In our mower a nut on an upright M12 screw lifts the cutting deck through a forked lever. The part between nut and lever must push the lever up, yet let the deck rise by itself when it rides over a bump.

Datum: the screw's axis. The nut's top is a flat ring, 18 mm across. The lever has two cheeks, from 10.6 to 14.6 mm on each side of the axis, with slots 6.2 mm wide that tilt 16.7° either way. The housing's walls are 15.7 mm from the axis on each side. Upward load is 108 N, shared by both cheeks, and about five times as much when the deck drops back.

It slides on stainless thread crests and in glass-filled nylon, without grease. One a mower, 5,000 a year.

The deck has to rise freely, so this part isn't fixed to the nut: it lies on it and lifts off. Its hole is 12.3 mm and has no thread, so it slides along the screw.

Two trunnions of 6 mm turn in the lever's slots as they tilt. They end 14.8 mm from the axis, just past the cheeks and clear of the housing. The body between them is 20.6 mm wide, 18 long and 8 high, and covers the nut's ring.

Acetal slides dry on both steel and nylon. Each trunnion carries 54 N about 2.3 mm from the body, which bends it with some 6 MPa, or 31 when the deck falls back. They are cored with a 2.8 mm hole so that they cool without sinks. That costs little strength, as the middle of a round carries almost no bending. The mould parts through the trunnions' axis.

CAD program (CadQuery, mm):

```python
"""Height slider."""

import cadquery as cq

TRUNNION = 6
SLIDER_H = 8

# A moulded block with its parting in the middle.
outline = cq.Sketch().rect(18, 20.6).vertices().fillet(7)
block = (
    cq.Workplane("XY")
    .placeSketch(outline)
    .extrude(SLIDER_H / 2, taper=1.2)
    .mirror("XY", union=True)
)

cross_peg = cq.Workplane("XZ").circle(TRUNNION / 2).extrude(14.8, both=True)
core = cq.Workplane("XZ", origin=(0, 14.8, 0)).circle(2.8 / 2).extrude(14.8 - 7.6, taper=1)

slider = (
    block.union(cross_peg)
    .cut(core)
    .cut(core.mirror("XZ"))
    .faces(">Z")
    .workplane(origin=(0, 0, 0))
    .hole(2 * 6.15)
)

result = slider
```
